- Positions in mm from the outer face of the needle bearing at one end.
- This shaft links the first and second reductions of a conveyor drum's gearbox.
- Needle bearing without inner ring, for a 15 shaft, at 0 to 16; it runs directly on the shaft, which may float in it.
- Ball bearing 12 x 28 x 8, at 68 to 76, locates the shaft both ways.
- Driving wheel: bore 15, hub at 37 to 57, key 5 x 5 x 16; 25° left-hand teeth at radius 25.6.
- Driven wheel: 40 teeth, module 1.25, 15° right hand, profile shift -0.4, axis 34.94 away, teeth at 19 to 35. Reduction 2.86 : 1.
- The shaft is pushed in through the 22.96 needle seat. A flange closes the far end at 80.
- 10.3 Nm (2.85 x 58/16) at 777 rpm, both directions, 15,000 hours in oil.
- Yearly need: 3,000.

The pinion is cut on the shaft itself: 14 teeth, with a root of 16.0 mm, leave no wall for a separate ring on a 15 mm shaft.

- **Pinion:** 20 mm wide and 21.6 mm over the tips, so it passes the 22.96 mm seat. Its root stands above the journals on both sides, so the hob runs out without cutting them. The +0.4 shift strengthens the few teeth.
- **Thrust:** left-hand teeth, like the wheel's, make the two thrusts oppose: 305 - 188 = 117 N is left for the ball bearing.
- **Wheel seat:** 15.02 mm. The hub stops against the pinion's end, and a circlip holds it. The key sees 1,377 N on about 11 x 2.2 mm, or 57 MPa.
- **Needle journal:** ground to 14.98 mm, because the bearing's ring closes a little in its tight seat.

20MnCr5 is turned, hobbed, case-hardened and ground. The flanks and the needle track both need the hard skin. Reliefs let the grinding wheel reach the shoulders.

CAD program (FreeCAD, mm):

```python
"""Middle shaft.

The finished part has z = 0 at the outer face of the needle bearing. The places among the constants, such as
MIDDLE_WHEEL_AT, count from the drum's end face, 76 mm before it.
"""

import FreeCAD as App
import Part
from FreeCAD import Vector
from math import acos, atan, cos, degrees, pi, radians, sin, tan

EDGE = 0.3  # broken edges
PRESSURE_ANGLE = 20
BACKLASH = 0.06
ORIGIN, Z_AXIS = Vector(0, 0, 0), Vector(0, 0, 1)


class Gear:
    def __init__(self, module, teeth, helix, shift):
        self.module = module
        self.teeth = teeth
        self.helix = helix  # positive for a right hand
        self.shift = shift

    @property
    def pitch_d(self):
        return self.module * self.teeth / cos(radians(self.helix))

    @property
    def tip_d(self):
        return self.pitch_d + 2 * self.module * (1 + self.shift)

    @property
    def root_d(self):
        return self.tip_d - 4.5 * self.module

    @property
    def lead(self):
        return pi * self.pitch_d / tan(radians(self.helix))


class Ring:
    def __init__(self, bore, width):
        self.bore = bore
        self.width = width


class Key:
    def __init__(self, width, height, length, in_shaft):
        self.width = width
        self.height = height
        self.length = length
        self.in_shaft = in_shaft


class Circlip:
    def __init__(self, groove_d, slot):
        self.groove_d = groove_d
        self.slot = slot


class Shaft:
    def __init__(self, at, steps, grooves, chamfer=0.5):
        self.at = at
        self.steps = steps  # (diameter, where it ends)
        self.grooves = grooves  # (diameter, where it starts, width)
        self.chamfer = chamfer

    def outline(self):
        """(diameter, z) from end to end; low steps are lead-in cones, high ones have a broken edge."""
        (first, _), (last, end) = self.steps[0], self.steps[-1]
        points = [(first - 2 * self.chamfer, self.at), (first, self.at + self.chamfer)]
        for (d, z), (after, _) in zip(self.steps, self.steps[1:]):
            rise = (after - d) / 2
            if abs(rise) < 3 * EDGE:
                points += [(d, z - max(rise, 0)), (after, z - min(rise, 0))]
            elif rise > 0:
                points += [(d, z), (after - 2 * EDGE, z), (after, z + EDGE)]
            else:
                points += [(d, z - EDGE), (d - 2 * EDGE, z), (after, z)]
        points += [(last, end - self.chamfer), (last - 2 * self.chamfer, end)]
        return [(d, z - self.at) for d, z in points]


def polar(radius, angle):
    return Vector(radius * cos(radians(angle)), radius * sin(radians(angle)), 0)


GEAR_BEARING = Ring(12, 8)
SMALL_NEEDLE_BEARING = Ring(15, 16)
WHEEL_KEY = Key(5, 5, 16, 3)
WHEEL_CLIP, END_CLIP = Circlip(14.3, 1.1), Circlip(11.5, 1.1)  # DIN 471
BEARING_FIT = 0.01
STEEL_FIT = 0.02
RACE_UNDER = 0.02  # the small needle ring is held by a tight seat, which closes it; its race is so much smaller
RELIEF_W, RELIEF = 2, 0.4  # grinding reliefs: width, and how much under the seat
MIDDLE_PINION = Gear(1.25, 14, -15, 0.4)
WHEEL_W = 20
INPUT_HUB = Ring(15, WHEEL_W)
MIDDLE_WHEEL_AT = 103  # the middle of its face
INPUT_WHEEL_AT = MIDDLE_WHEEL_AT + WHEEL_W
WHEELS_FROM, WHEELS_MEET, WHEELS_TO = (MIDDLE_WHEEL_AT + k * WHEEL_W / 2 for k in (-1, 1, 3))
SMALL_NEEDLE_AT = 76
REAR_BEARING_END = 152
GEAR_BEARING_AT = REAR_BEARING_END - GEAR_BEARING.width
INPUT_SEAT = INPUT_HUB.bore + STEEL_FIT
GEAR_SEAT = GEAR_BEARING.bore + BEARING_FIT
MIDDLE_RACE = SMALL_NEEDLE_BEARING.bore - RACE_UNDER
GEAR_SHOULDER_D = 14.5
CLIP_LAND = 3
MIDDLE_SHAFT = Shaft(
    SMALL_NEEDLE_AT,
    [(MIDDLE_RACE, WHEELS_FROM), (MIDDLE_PINION.tip_d, WHEELS_MEET), (INPUT_SEAT, WHEELS_TO + CLIP_LAND),
     (GEAR_SHOULDER_D, GEAR_BEARING_AT), (GEAR_SEAT, REAR_BEARING_END + CLIP_LAND)],
    [(SMALL_NEEDLE_BEARING.bore - RELIEF, WHEELS_FROM - RELIEF_W, RELIEF_W), (INPUT_HUB.bore - RELIEF, WHEELS_MEET, RELIEF_W),
     (WHEEL_CLIP.groove_d, WHEELS_TO, WHEEL_CLIP.slot), (GEAR_BEARING.bore - RELIEF, GEAR_BEARING_AT, RELIEF_W),
     (END_CLIP.groove_d, REAR_BEARING_END, END_CLIP.slot)])


def section(points):
    """Half a section, from (diameter, z) corners, to be revolved about z."""
    places = [Vector(d / 2, 0, z) for d, z in points]
    return Part.Face(Part.makePolygon(places + places[:1]))


def band(bore, d, z, width):
    return section([(bore, z), (d, z), (d, z + width), (bore, z + width)])


def toothed(gear, root_d, tip_d, thinning):
    """The outline of involute teeth, one of them on +x."""
    pressure = atan(tan(radians(PRESSURE_ANGLE)) / cos(radians(gear.helix)))
    base_r = gear.pitch_d / 2 * cos(pressure)
    at_base = (pi / 2 + 2 * gear.shift * tan(radians(PRESSURE_ANGLE))) / gear.teeth - thinning / gear.pitch_d + tan(pressure) - pressure
    radii = [base_r + (tip_d / 2 - base_r) * k / 4 for k in range(5)]
    flank = [(r, degrees(at_base - tan(acos(base_r / r)) + acos(base_r / r))) for r in radii]
    pitch, foot = 360 / gear.teeth, flank[0][1]
    edges = []
    for middle in (k * pitch for k in range(gear.teeth)):
        rising = [polar(r, middle - half) for r, half in flank]
        falling = [polar(r, middle + half) for r, half in reversed(flank)]
        root_from, root_to = polar(root_d / 2, middle + foot), polar(root_d / 2, middle + pitch - foot)
        up, down = Part.BSplineCurve(), Part.BSplineCurve()
        up.interpolate(rising)
        down.interpolate(falling)
        edges += [
            Part.makeLine(polar(root_d / 2, middle - foot), rising[0]),
            up.toShape(),
            Part.Arc(rising[-1], polar(tip_d / 2, middle), falling[0]).toShape(),
            down.toShape(),
            Part.makeLine(falling[-1], root_from),
            Part.Arc(root_from, polar(root_d / 2, middle + pitch / 2), root_to).toShape(),
        ]
    return Part.Wire(edges)


def teeth(gear, middle, width):
    """A hobbed rim; a tooth stands on +x at the middle of its face."""
    outline = toothed(gear, gear.root_d, gear.tip_d, BACKLASH)
    twist = 360 * width / gear.lead
    spine = Part.Wire(Part.makeLine(ORIGIN, Vector(0, 0, width)))
    helix = Part.Wire(Part.makeHelix(abs(gear.lead), width, gear.pitch_d / 2, 0, gear.helix < 0))
    sweep = Part.BRepOffsetAPI.MakePipeShell(spine)
    sweep.setAuxiliarySpine(helix, True, 0)
    sweep.add(outline)
    sweep.build()
    sweep.makeSolid()
    rim = sweep.shape()
    return rim.rotated(ORIGIN, Z_AXIS, -twist / 2).translated(Vector(0, 0, middle - width / 2))


def shaft_keyway(key, d, z):
    floor, r = d / 2 - key.in_shaft, key.width / 2
    low, high = z - key.length / 2 + r, z + key.length / 2 - r
    a, b = Vector(floor, -r, low), Vector(floor, -r, high)
    c, e = Vector(floor, r, high), Vector(floor, r, low)
    slot = Part.Wire([
        Part.makeLine(a, b),
        Part.Arc(b, Vector(floor, 0, high + r), c).toShape(),
        Part.makeLine(c, e),
        Part.Arc(e, Vector(floor, 0, low - r), a).toShape(),
    ])
    return Part.Face(slot).extrude(Vector(key.height, 0, 0))


def turned(shaft):
    outline = shaft.outline()
    blank = section([(0, 0), *outline, (0, outline[-1][1])]).revolve(ORIGIN, Z_AXIS, 360)
    for d, at, width in shaft.grooves:
        blank = blank.cut(band(d, 2 * d, at - shaft.at, width).revolve(ORIGIN, Z_AXIS, 360))
    return blank


def pinion_shaft(shaft, gear, middle, face):
    room = Part.makeCylinder(gear.tip_d, face, Vector(0, 0, middle - shaft.at - face / 2))
    part = turned(shaft).cut(room)
    return part.fuse(teeth(gear, middle - shaft.at, face)).removeSplitter()


shaft = pinion_shaft(MIDDLE_SHAFT, MIDDLE_PINION, MIDDLE_WHEEL_AT, WHEEL_W)
shaft = shaft.cut(shaft_keyway(WHEEL_KEY, INPUT_HUB.bore, INPUT_WHEEL_AT - MIDDLE_SHAFT.at))

result = shaft
Part.show(result)
```
